An air cylinder's speed control has an upright stem, and round it turns a body that brings the air in from the side. Design the body. It must turn through 360° by hand.

Heights are from the top of the stem's hexagon. The stem is 10.92 mm in diameter, and a cap closes it off at 20.5 mm. O-rings 8.5 × 1.5 sit in 8.6 mm grooves at 1 to 3 and 17.5 to 19.5 mm; they seal in an 11 mm bore. So does a check seal whose lip bears at 7.5 to 7.7 mm. Air leaves the stem all round between 10.6 and 16.5 mm. The body goes on from above, over the fitted seals.

An elbow screws in sideways: G1/8 thread, 7 mm long, with a 1.5 mm washer, on an axis 13 mm up.

10 bar, proof 15; hosed daily with water and neutral cleaner. 6,000 a year.

An upright eye with a side arm would waste most of a bar, so at 6,000 a year it is hot-stamped in brass, then faced, reamed, tapped and nickel-plated against the water.

The eye is 14 mm outside and 20.3 mm high, which leaves 0.1 mm of play at each end for turning. Its 11 mm bore is reamed, because three seals run in it, and both mouths are chamfered, the lower one to lead them in.

As the body slides down, the upper O-ring has to cross the outlet hole. It would be shaved where it re-enters the bore. I therefore undercut the bore to 11.8 mm there, with 30° ramps. The O-ring stands 11.6 mm on its groove, so it passes the outlet's upper edge free. The undercut touches none of the three sealing places.

The arm is 13 mm in diameter and reaches 20 mm from the axis, with a 1.5 mm blend into the eye. Its thread is 8 mm deep for the elbow's 5.5 mm, and a 5 mm passage leads inward.

The part in build123d (millimetres):

```python
"""Flow swivel. Z runs up from its foot, which stands 0.1 above the top of the stem's hexagon.

STEM_HEX_TOP, STEM_SHOULDER and OUTLET_Z are heights from the face that the stem screws into, 6 below the hexagon's top.
"""

from math import radians, tan
from build123d import *

EDGE = 0.5  # usual chamfer
DRILL_POINT = 118
G18 = (9.728, 0.907)  # ISO 228 G1/8
STEM_HEX_TOP = 6
SWIVEL_D, SWIVEL_BORE = 14, 11
STEM_SHOULDER = 26.5
SWIVEL_RELIEF, RELIEF_RAMP = (11.8, 11.5, 15.5), 30  # undercut, from the swivel's foot: the upper O-ring passes the outlet's edge untouched
SWIVEL_PLAY = 0.1  # at each end
SWIVEL_L = STEM_SHOULDER - STEM_HEX_TOP - 2 * SWIVEL_PLAY
OUTLET_D, OUTLET_L, OUTLET_Z = 13, 20, 19
OUTLET_BLEND = 1.5
OUTLET_DRILL, OUTLET_DRILL_DEPTH, OUTLET_TAP_DEPTH, OUTLET_PASSAGE = 8.8, 9.5, 8, 5
OUTLET_MOUTH = 10.2
STANDING = (Align.CENTER, Align.CENTER, Align.MIN)


def point_length(d):
    """Length of a drill's point."""
    return d / 2 / tan(radians(DRILL_POINT / 2))


def half_section(points, plane=Plane.XZ):
    """Half section of a round piece, from (diameter, height) points."""
    with BuildSketch(plane) as section:
        Polygon(*[(d / 2, z) for d, z in points], align=None)
    return section.sketch


def lead_in(d, edge=EDGE):
    """Mouth of a hole, as (diameter, depth) points."""
    return [(0, 0), (d + 2 * edge, 0), (d, edge)]


OUTLET_UP = OUTLET_Z - STEM_HEX_TOP - SWIVEL_PLAY


def swivel_body(foot, top, reach):
    """Upright eye and outlet arm, blended where they meet."""
    with BuildPart() as part:
        with Locations((0, 0, foot)):
            Cylinder(SWIVEL_D / 2, top - foot, rotation=(0, 0, 180), align=STANDING)
        with BuildSketch(Plane.YZ):
            with Locations((0, OUTLET_UP)):
                Circle(OUTLET_D / 2)
        extrude(amount=reach)
        fillet(part.edges().filter_by(GeomType.BSPLINE), OUTLET_BLEND)
    return part.part


face = Plane((OUTLET_L, 0, OUTLET_UP), x_dir=(0, 1, 0), z_dir=(0, 0, 1))
outlet = [(0, 0), (OUTLET_MOUTH, 0), (G18[0], (OUTLET_MOUTH - G18[0]) / 2), (G18[0], OUTLET_TAP_DEPTH), (OUTLET_DRILL, OUTLET_TAP_DEPTH), (OUTLET_DRILL, OUTLET_DRILL_DEPTH),
          (OUTLET_PASSAGE, OUTLET_DRILL_DEPTH + point_length(OUTLET_DRILL - OUTLET_PASSAGE)), (OUTLET_PASSAGE, OUTLET_L), (0, OUTLET_L)]
d, start, end = SWIVEL_RELIEF
ramp = (d - SWIVEL_BORE) / 2 / tan(radians(RELIEF_RAMP))
relief = [(SWIVEL_BORE, start - ramp), (d, start), (d, end), (SWIVEL_BORE, end + ramp)]
with BuildPart() as part:
    add(swivel_body(0, SWIVEL_L, OUTLET_L))
    revolve(half_section([*lead_in(SWIVEL_BORE), *relief, (SWIVEL_BORE, SWIVEL_L - EDGE), (SWIVEL_BORE + 2 * EDGE, SWIVEL_L), (0, SWIVEL_L)]), mode=Mode.SUBTRACT)
    revolve(half_section(outlet, face), Axis(face.origin, face.y_dir), mode=Mode.SUBTRACT)

result = part.part
```
